A ball joint holds a scanning head and is locked by pressing the ball down into a seat. That seat is your part.

All heights are from the ball's centre. The ball is polished stainless steel, 40 mm across, with a 14 mm stem downward that must tilt 45° to any side. The aluminium housing has a 45 mm bore down to a ledge at z = −7; below it a 42 mm hole leads out at z = −9, and nothing may stick out there. Above z = −3.5 a steel ring of 45 mm turns round the ball and may rest on your part.

The lock presses with 1.85 kN, 2.5 kN at most, some hundred times a day. The seat must grip when pressed, let go cleanly, never gall, and stay in place when the ball is out. 150 a year.

Bronze against polished stainless steel grips without galling, which aluminium would not. The ring is turned from phosphor bronze tube. Its outside and the ball's seat are cut in one chucking, so they run true to each other.

The stem sets the lower edge. At 45° its side comes to the seat's rim at z = −8.3; a rim any lower would be in its way. The ring above sets the top at −3.5. Between them lies a spherical band of 20.02 mm radius, 0.02 mm over the ball. Seen from above it covers 171 mm², so 1.85 kN press with 11 MPa.

A collar of 45.04 mm is a light press fit in the bore and holds the part when the ball is out. It stands on the ledge with about 165 mm², at 11 MPa. A nose of 41.8 mm goes down into the hole and carries the lower part of the seat.

The model, in build123d:

```python
"""Socket."""

import math
from build123d import *

BALL_R = 20
HOUSING_BORE = 45
SOCKET_NOSE, SOCKET_SEAT, SOCKET_TOP, SOCKET_RIM = 42, -7, -3.5, -8.3


def section(points):
    """A face in the XZ plane through (r, z) points; a third number is the radius of the arc that ends there, positive anticlockwise."""
    edges = []
    for a, b in zip(points, points[1:] + points[:1]):
        p, q = Vector(a[0], 0, a[1]), Vector(b[0], 0, b[1])
        if len(b) > 2:
            rise = abs(b[2]) - math.sqrt(b[2] ** 2 - (q - p).length ** 2 / 4)
            edges.append(Edge.make_three_point_arc(p, (p + q) / 2 + Vector(q.Z - p.Z, 0, p.X - q.X).normalized() * math.copysign(rise, b[2]), q))
        elif (q - p).length > 1e-6:
            edges.append(Edge.make_line(p, q))
    return Face(Wire(edges))


def backward(points):
    return [(*p[:2], -q[2]) if len(q) > 2 else p[:2] for p, q in zip(points, points[1:] + [()])][::-1]


def lathe_section(outside, inside=None):
    """outside and inside both run upward; without inside the piece is solid."""
    inside = inside or [(0, outside[0][1]), (0, outside[-1][1])]
    return section(outside + backward(inside))


def ends(r, z0, z1, c=0.5):
    """A plain diameter with both ends chamfered; a negative c gives a bore's lead-ins."""
    return [(r - c, z0), (r, z0 + abs(c)), (r, z1 - abs(c)), (r - c, z1)]


def on_ball(z, r=BALL_R):
    return math.sqrt(r * r - z * z), z


SEAT_R = BALL_R + 0.02
SOCKET = ([(SOCKET_NOSE / 2 - 0.4, SOCKET_RIM), (SOCKET_NOSE / 2 - 0.1, SOCKET_RIM + 0.3), (SOCKET_NOSE / 2 - 0.1, SOCKET_SEAT), *ends(HOUSING_BORE / 2 + 0.02, SOCKET_SEAT, SOCKET_TOP, 0.3)],
          [on_ball(SOCKET_RIM, SEAT_R), (*on_ball(SOCKET_TOP - 0.3, SEAT_R), SEAT_R), (SEAT_R, SOCKET_TOP)])
profile = SOCKET

with BuildPart() as piece:
    revolve(lathe_section(*profile), Axis.Z)

result = piece.part
```
